At the top of a delivery robot this part ties four frame posts together and carries the head. From the centre (y rearward), the posts have M5 threads at (±176, −130) and (±176, 150). Both shells are fixed to it by M4 at (±60, ±195), the cap by M4 at (±133, −52) and (±84, 78), and a small computer by M3 at (±61, −77) and (±61, −27). Seam supports below have M4 nuts at (174, 9.5), (192, 9.5), (−174, −22.5) and (−192, −22.5). A forward-looking camera needs a mounting face at y = −176, with M3 screws 18 mm apart, 27 mm above the top. Cables with plugs up to 32 mm pass at (±172, 60). The shells leave 205 mm to each side, 212 in front and 211 behind. Sideways pushes reach 100 N. 2,000 a year.

As a tie between the posts the plate works in its own plane, where 100 N means little. What it needs is a flat seat for many fixings, so I laser cut it from 3 mm 5052-H32, light at the top of a tall robot.

The outline is a rounded square that reaches 202 mm to each side, 208 in front and 207 behind, which leaves 3 to 4 mm to the shells at the middle of each side. Toward the front corners the gap narrows to about 1.5 mm. One tab, 34 mm wide, is bent up at the front and carries the camera, so no separate bracket is needed.

Shells and cap are screwed from above once the space below is closed, and the computer must come off from above too. Their holes therefore take clinch nuts, M4 and M3. Posts and seam supports bring their own threads and get clearance holes of 5.5 and 4.5 mm. The cable openings are 40 mm wide, for rubber grommets with a 32 mm bore. The hidden surface stays bare.

The part in OpenSCAD (millimetres):

```openscad
// Roof plate. x runs to the robot's left and y rearward from the centre; z is the height above the floor, with the plate's underside at 920 and its top at 923.

$fn = 96;
eps = 0.5;

EYE_Z = 950;
TOUCH_Y = -52;
ROOF_Z = 920;
ROOF_T = 3;
FRAME_X = 176;
FRAME_YS = [-130, 150];
LEDGE_X = 60;
LEDGE_Y = 195;
CAP_PLUGS = [[133, TOUCH_Y], [84, 78]];
CAP_WELLS = [for (s = [-1, 1], p = CAP_PLUGS) [s * p.x, p.y]];
ROOF_HOLE_X = 172;
RISER = [177, 60];
STAY_Y = -6.5;
STAY_W = 36;
STAY_FOOT = 24;
STAY_X = 166;

function bend_radius(t) = t <= 2 ? t : t + 1;

function arc(centre, r, from, to, steps) =
    [for (i = [0:steps]) let (a = from + (to - from) * i / steps) centre + r * [cos(a), sin(a)]];

// The counterclockwise arc from a through b to c, without its last point.
function arc_through(a, b, c, steps = 48) =
    let (
        u = b - a,
        v = c - a,
        d = 2 * (u.x * v.y - u.y * v.x),
        centre = a + [v.y * (u * u) - u.y * (v * v), u.x * (v * v) - v.x * (u * u)] / d,
        from = atan2(a.y - centre.y, a.x - centre.x),
        to = atan2(c.y - centre.y, c.x - centre.x),
        sweep = (to - from + 360) % 360
    )
    [for (i = [0:steps - 1]) let (w = from + sweep * i / steps) centre + norm(a - centre) * [cos(w), sin(w)]];

// The notch that frees a tab at the plate's front edge.
module tab_notch(x, face, t, width) {
    root = face + t + bend_radius(t) + t;
    translate([x - width / 2 - t, -400])
        square([width + 2 * t, root + 400]);
}

// A tab of the plate that lies on z, bent up to the height tip, with its outer face at y = face.
module tab(x, face, z, t, width, tip) {
    r = bend_radius(t);
    root = face + t + r + t;
    centre = [face + t + r, z + t + r];
    translate([x, 0, 0])
        rotate([90, 0, 90])
            linear_extrude(width, center = true)
                polygon(concat(
                    [[root + 1, z]],
                    arc(centre, r + t, 270, 180, 24),
                    [[face, tip], [face + t, tip]],
                    arc(centre, r, 180, 270, 24),
                    [[root + 1, z + t]]
                ));
}

module round_corners(r) {
    offset(r = r, $fn = 360) offset(delta = -r) children();
}

// A plate's outline, of arcs that follow the skin.
module rounded_square(half, front, back, corners = [0.48, 0.48]) {
    k = 0.937;
    ring = [
        [k * half, -k * front], [half, 0], [k * half, k * back], [0, back],
        [-k * half, k * back], [-half, 0], [-k * half, -k * front], [0, -front]
    ];
    outline = [for (i = [0:2:6]) each arc_through(ring[i], ring[i + 1], ring[(i + 2) % 8])];
    hull() {
        intersection() {
            round_corners(round(corners[0] * half)) polygon(outline);
            translate([-2 * half, -2 * front]) square([4 * half, 2 * front]);
        }
        intersection() {
            round_corners(round(corners[1] * half)) polygon(outline);
            translate([-2 * half, 0]) square([4 * half, 2 * back]);
        }
    }
}

module holes(places, d) {
    for (p = places) translate(p) circle(d = d);
}

function grid(x, y, about = [0, 0]) =
    [for (sx = [-1, 1], sy = [-1, 1]) about + [sx * x / 2, sy * y / 2]];

// clearance holes
CLEAR_M3 = 3.4;
CLEAR_M4 = 4.5;
CLEAR_M5 = 5.5;
CLINCH_HOLE_M3 = 4.2;
CLINCH_HOLE_M4 = 5.4;
HALVES = [1, -1];  // left and right seam support
FRAME_POSTS = [for (y = FRAME_YS, s = [1, -1]) [s * FRAME_X, y]];
GROMMET_HOLE = 40;
SCREEN_PC_SIZE = [110, 74, 22];

// The screws in the ears of a bought box.
function ears(size, about) = grid(size.x + 12, size.y - 24, about);

SCREEN_PC_SCREWS = ears(SCREEN_PC_SIZE, [0, TOUCH_Y]);
EYE_Y = -176;
EYE_SCREWS = [for (s = [-1, 1]) [s * 9, EYE_Y, EYE_Z]];
LEDGES = [for (way = [-1, 1], s = [-1, 1]) [s * LEDGE_X, way * LEDGE_Y]];
ROOF_HOLES = [for (s = [1, -1]) [s * ROOF_HOLE_X, RISER[1]]];
STAY_HEAD_SCREWS = [
    for (half = HALVES, inset = [8, STAY_W - 10])
        [0, STAY_Y] + half * [STAY_X + inset, STAY_FOOT - 8]
];
TAB_W = 34;

module plate() {
    translate([0, 0, ROOF_Z])
        linear_extrude(ROOF_T)
            difference() {
                rounded_square(202, 208, 207, [0.48, 0.42]);
                holes(FRAME_POSTS, CLEAR_M5);
                holes(concat(LEDGES, CAP_WELLS), CLINCH_HOLE_M4);
                holes(ROOF_HOLES, GROMMET_HOLE);
                tab_notch(0, EYE_Y, ROOF_T, TAB_W);
                holes(SCREEN_PC_SCREWS, CLINCH_HOLE_M3);
                holes(STAY_HEAD_SCREWS, CLEAR_M4);
            }
}

module flange() {
    difference() {
        tab(0, EYE_Y, ROOF_Z, ROOF_T, TAB_W, EYE_Z + 12);
        for (p = EYE_SCREWS)
            translate(p - [0, eps, 0])
                rotate([-90, 0, 0])
                    cylinder(d = CLEAR_M3, h = ROOF_T + 2 * eps);
    }
}

union() {
    plate();
    flange();
}
```
